- Central rod of a fire nozzle. A spring-loaded baffle slides on it and regulates the gap for the water.
- Datum: the front face of the finned ring that holds the rod; distances run forward.
- Ring: an M12 screw comes through it and reaches 15 mm into the rod.
- Baffle: 20 mm bore, back wall 12 mm thick. At rest its back must stop at 78 mm; it slides 18 mm forward.
- Spring stack: 20.4 mm bore, from 90 to 225 mm.
- End cap: seats at 225 mm. Its M10 screw reaches 16 mm into the rod.
- Pull along the rod: up to 8.4 kN, with the baffle fully lifted.
- Fast water, sometimes with foam agent; no grease.
- 40 a year.

The rod is guide, stop and tie bar at once. Bare in water and foam it would rust as plain steel, so it is turned from 304 bar.

Its front part is 19.9 mm in diameter, 0.1 mm under the baffle's bore, and the spring discs keep 0.5 mm of play on it. At 78 mm it steps up to 26 mm. That shoulder is the baffle's rest stop, and the thicker root gives the holding ring a broad seat.

The stress is highest at the front thread, where a 10 mm hole leaves about 233 mm²: 8,400 / 233 = 36 MPa. The threads are 22 mm deep for M12 and 20 mm for M10, so neither screw bottoms before it clamps. At 225 mm long the rod is slender, so it is turned against the tailstock.

CAD program (build123d, mm):

```python
"""Stem. z runs forward; the front face of the finned ring, the brief's datum, lies at z = 259."""

from build123d import *

PITCH = {3: 0.5, 4: 0.7, 5: 0.8, 6: 1, 8: 1.25, 10: 1.5, 12: 1.75, 16: 2, 20: 2.5}
CUT = Mode.SUBTRACT
HOME = Location()
FLIP = Rot(180, 0, 0)


def on(places, *more):
    return [p * m for p in places for m in more]


def rod(d, z0, z1, at=(HOME,), mode=Mode.ADD):
    with Locations(*on(at, Pos(0, 0, (z0 + z1) / 2))):
        Cylinder(d / 2, abs(z1 - z0), mode=mode)


def drill(places, d, depth):
    """Holes that run down from their places."""
    rod(d, -depth, 0.5, places, CUT)


def tap(places, d, depth):
    """Blind threads; the core hole runs three pitches deeper."""
    drill(places, d, depth)
    drill(places, d - PITCH[d], depth + 3 * PITCH[d])


def turned(profile, at=HOME, mode=Mode.ADD):
    """Revolves a half section of (r, z) about z; (r, z, R) is reached on an arc, clockwise if R is positive."""
    with BuildSketch(Plane.XZ, mode=Mode.PRIVATE) as half:
        with BuildLine():
            for a, b in zip(profile, profile[1:] + profile[:1]):
                RadiusArc(a[:2], b[:2], b[2]) if len(b) == 3 else Line(a[:2], b)
        make_face()
    revolve(at * half.sketch.face(), Axis(at), mode=mode)


SPIDER_Z = 229
SPIDER_T = 30
BAFFLE_Z = (337, 490)
STEM_END, STEM_TAPS = BAFFLE_Z[1] - 6, (22, 20)

a = SPIDER_Z + SPIDER_T
with BuildPart() as part:
    turned([(0, a), (13, a), (13, BAFFLE_Z[0]), (9.95, BAFFLE_Z[0]), (9.95, STEM_END - 1), (9, STEM_END), (0, STEM_END)])
    tap([Pos(0, 0, a) * FLIP], 12, STEM_TAPS[0])
    tap([Pos(0, 0, STEM_END)], 10, STEM_TAPS[1])

result = part.part
```
